Each finger of a hand exoskeleton is driven by a push rod. This piece ends the rod and hands its force to a lever on the finger. Use is indoors; 160 a year, four to a device.

Datum: the middle of the end where the rod enters, X forward along the rod, Z up. An M5 stud reaches in up to 35.5 mm. It runs in a metal bush of 6.9 × 16 mm, sunk 1 mm. The lever's pin lies across at X = 50.5, Z = −19.5, because the knuckle needs the space under the rod. The lever is 5 mm thick and 9 mm high, with a round end. In use it points from 13° above X to 65° below it.

The pin is 5 mm thick and has 11.4 mm between its head and its clip. The pin brings up to 50 N, on a line that runs back from it and falls 1.4 to 2° from X, depending on the rod's length.

The pin lies far below the rod, so the 50 N bend the sleeve. At the inner end of the bush's seat that is 50 × 20.7 = 1.03 N·m. A sleeve of 10.2 mm, bored 7 mm for the bush, has 81 mm³ there and sees 13 MPa.

PLA, which bears about 45 MPa along its layers, is printed with the fork flat on the bed, so the layers run from the sleeve down to the pin. The holes are drilled afterwards.

The lever lies between two cheeks, so the pin is held on both sides. The fork is 11 mm wide, which leaves the pin 0.4 mm of float. Its gap of 5.7 mm gives the 5 mm lever room even where a supported face prints rough. The gap's floor lies 14.5 mm from the pin, well clear of the lever's round end.

The 5.3 mm pin hole has 2.6 mm of plastic in front and behind, and 3.35 mm below.

CAD program (FreeCAD, mm):

```python
"""Front head. Origin in the middle of the sleeve's open end; the sleeve runs along X into a fork that bends down."""

from math import radians, tan
import FreeCAD as App
import Part
from FreeCAD import Vector

EDGE = 0.4  # broken edges and lead-ins on printed pieces
SLEEVE_D = 10.2
SLEEVE_L = 38.5
EYE_X, EYE_DOWN, EYE_W, EYE_TIP = 12, 19.5, 10.5, 6
TOE_R, HEEL_R = 6, 3.5
FORK_W, FORK_H, FORK_GAP = 11, 10.6, 5.7  # the gap leaves room for the roughness of a supported face
CREST_ANGLE, CREST_R = 31, 21  # the fork's back falls from the sleeve and rounds into the eye
THROAT_ANGLE, THROAT_R = 48, 8
GAP_FLOOR, GAP_ANGLE = 14.5, 25  # the gap's floor: its distance from the eye, and its lean
STUD_BORE, STUD_BORE_DEPTH = 5.5, 37
SEAT_D = 7
INSERT_L, INSERT_SINK, INSERT_LEAD = 16, 1, 0.3
PIVOT_HOLE = 5.3
PIN_EDGE = 0.3


def turned(points, axis):
    """The solid that a closed outline sweeps around an axis through the origin."""
    outline = Part.makePolygon(points + points[:1])
    return Part.Face(outline).revolve(Vector(0, 0, 0), axis, 360)


def stud_bore():
    """The seat of an insert with its lead-in, and the room for the stud behind it, from z = 0 down."""
    seat_end = -INSERT_SINK - INSERT_L
    return turned([
        Vector(0, 0, 0),
        Vector(SEAT_D / 2 + INSERT_LEAD, 0, 0),
        Vector(SEAT_D / 2, 0, -INSERT_LEAD),
        Vector(SEAT_D / 2, 0, seat_end),
        Vector(STUD_BORE / 2, 0, seat_end),
        Vector(STUD_BORE / 2, 0, -STUD_BORE_DEPTH),
        Vector(0, 0, -STUD_BORE_DEPTH),
    ], Vector(0, 0, 1))


def pivot_hole(width):
    """A pivot hole along Y through that width, with a lead-in at both mouths."""
    r = PIVOT_HOLE / 2
    return turned([
        Vector(0, -width / 2, 0),
        Vector(r + PIN_EDGE, -width / 2, 0),
        Vector(r, -width / 2 + PIN_EDGE, 0),
        Vector(r, width / 2 - PIN_EDGE, 0),
        Vector(r + PIN_EDGE, width / 2, 0),
        Vector(0, width / 2, 0),
    ], Vector(0, 1, 0))


front, back, tip = EYE_X + EYE_W / 2, EYE_X - EYE_W / 2, -EYE_DOWN - EYE_TIP
crest = (front, FORK_H / 2 - front * tan(radians(CREST_ANGLE)))
throat = (back, -FORK_H / 2 - back * tan(radians(THROAT_ANGLE)))
eye = Vector(SLEEVE_L + EYE_X, 0, -EYE_DOWN)
bore, hole = stud_bore(), pivot_hole(FORK_W)

# Fork
corners = [(0, FORK_H / 2), (0, -FORK_H / 2), throat, (back, tip), (front, tip), crest]
points = [Vector(SLEEVE_L + x, -FORK_W / 2, z) for x, z in corners]
fork = Part.Face(Part.makePolygon(points + points[:1])).extrude(Vector(0, FORK_W, 0))
for (x, z), radius in ((crest, CREST_R), (throat, THROAT_R), ((front, tip), TOE_R), ((back, tip), HEEL_R)):
    middle = Vector(SLEEVE_L + x, 0, z)
    fork = fork.makeFillet(radius, [e for e in fork.Edges if e.CenterOfMass.distanceToPoint(middle) < 0.001])
fork = fork.makeChamfer(EDGE, [e for e in fork.Edges if abs(abs(e.CenterOfMass.y) - FORK_W / 2) < 0.001])

# Sleeve
sleeve = turned([
    Vector(0, 0, 0),
    Vector(0, SLEEVE_D / 2 - EDGE, 0),
    Vector(EDGE, SLEEVE_D / 2, 0),
    Vector(SLEEVE_L + EDGE / 2, SLEEVE_D / 2, 0),
    Vector(SLEEVE_L + EDGE / 2, 0, 0),
], Vector(1, 0, 0))
head = fork.fuse(sleeve)

# Gap with a round floor, open at the fork's tip
r = FORK_GAP / 2
z = -2 * EYE_X
a, b = Vector(r - GAP_FLOOR, -r, z), Vector(GAP_FLOOR, -r, z)
c, d = Vector(GAP_FLOOR, r, z), Vector(r - GAP_FLOOR, r, z)
outline = Part.Wire([
    Part.LineSegment(a, b).toShape(),
    Part.LineSegment(b, c).toShape(),
    Part.LineSegment(c, d).toShape(),
    Part.Arc(d, Vector(-GAP_FLOOR, 0, z), a).toShape(),
])
gap = Part.Face(outline).extrude(Vector(0, 0, 4 * EYE_X))
gap.Placement = App.Placement(eye, App.Rotation(Vector(0, 1, 0), 90 - GAP_ANGLE))
head = head.cut(gap)

head = head.cut(hole.translated(eye))
head = head.cut(bore.rotated(Vector(0, 0, 0), Vector(0, 1, 0), -90))

result = head
Part.show(result)
```
